- Socket for one live pole in a car-charging connector: 32 A at 400 V, plugged in daily. Four per connector, 80,000 a year.
- Datum: the connector's face; depths run back from it.
- Car's pin: 6 mm thick. The socket must begin at depth 13 mm and take at least 19 mm of pin.
- Nose: a 9.2 mm bore from behind, which ends at depth 12.7 mm in a 7 mm opening.
- Sponge seal: grips a 9 mm round between depths 38.5 and 40.5 mm.
- Retainer: its face at depth 40.5 mm stops the contact from moving back. Its hole is 6.3 mm wide and runs to depth 51 mm.
- Core: 6 mm² stranded copper, which arrives from behind the retainer and is later set in resin.
- Five such sockets and two small ones must go on with less than 80 N together, so less than 16 N each.
- -20 to +45 °C, damp.

A round part with a bore at each end is quick to turn from bar, with no costly tool. The copper alloy CuCr1Zr conducts well and still springs when warm; silver plating keeps the contact resistance low.

Two crossing slits, 0.6 mm wide and 17 mm deep, make four fingers. They grip on a 2 mm land at the mouth, bored to 5.8 mm, so each finger bends by only 0.1 mm. Behind it the bore widens to 6.2 mm, and the pin touches nothing else. With grease we estimate 5 to 8 N per socket, to be tested.

The fingers are 8 mm across. Their metal is π/4 × (8² - 6.2²) - 4 × 0.6 × 0.9 = 18 mm², three times the core's section.

The 9 mm body fills the seal, and its rear shoulder rests on the retainer. From there a 6 mm barrel runs back to depth 56 mm, 5 mm beyond the retainer. Its 3.6 mm bore takes 9 mm of core for the crimp.

The part in FreeCAD (millimetres):

```python
"""Power contact."""

import FreeCAD as App
import Part
from FreeCAD import Vector

FOAM = 3
SQUEEZE = 1
# diameters, depth of the relief, heights of the ends
body, fingers, pin, drilled, relief, barrel, bore, top, end = 9, 8, 6, 5.5, 19.5, 6, 3.6, -13, -56
SOCKET_L = 21
SLIT_W = 0.6
SLIT_L = 17
CRIMP_L = 9
PINCH, LAND_L, RELIEF = 0.2, 2.5, 0.2  # each socket grips at its mouth and is wider than the pin behind it
NOSE_BACK = -38.5
MAT_SEAT = NOSE_BACK - FOAM + SQUEEZE


def turned(*points):
    """A profile of (r, z) points, revolved about z."""
    corners = [Vector(r, 0, z) for r, z in points]
    profile = Part.Face(Part.makePolygon(corners + corners[:1]))
    return profile.revolve(Vector(0, 0, 0), Vector(0, 0, 1), 360)


root, land, wide, floor, ramp = top - SLIT_L - 1, (pin - PINCH) / 2, (pin + RELIEF) / 2, top - SOCKET_L, 2
contact = turned((land + 0.5, top), (fingers / 2, top), (fingers / 2, root), (body / 2, root - 1), (body / 2, MAT_SEAT), (barrel / 2, MAT_SEAT), (barrel / 2, end),
                 (bore / 2, end), (bore / 2, end + CRIMP_L), (0, end + CRIMP_L + 0.3 * bore), (0, floor - 0.3 * drilled), (drilled / 2, floor),
                 (drilled / 2, top - relief), (wide, top - relief), (wide, top - LAND_L - ramp), (land, top - LAND_L), (land, top - 0.5))
slit_x = Part.makeBox(body, SLIT_W, 2 * SLIT_L, Vector(-body / 2, -SLIT_W / 2, top - SLIT_L))
slit_y = Part.makeBox(SLIT_W, body, 2 * SLIT_L, Vector(-SLIT_W / 2, -body / 2, top - SLIT_L))
contact = contact.cut(slit_x.fuse(slit_y)).removeSplitter()

result = contact
Part.show(result)
```
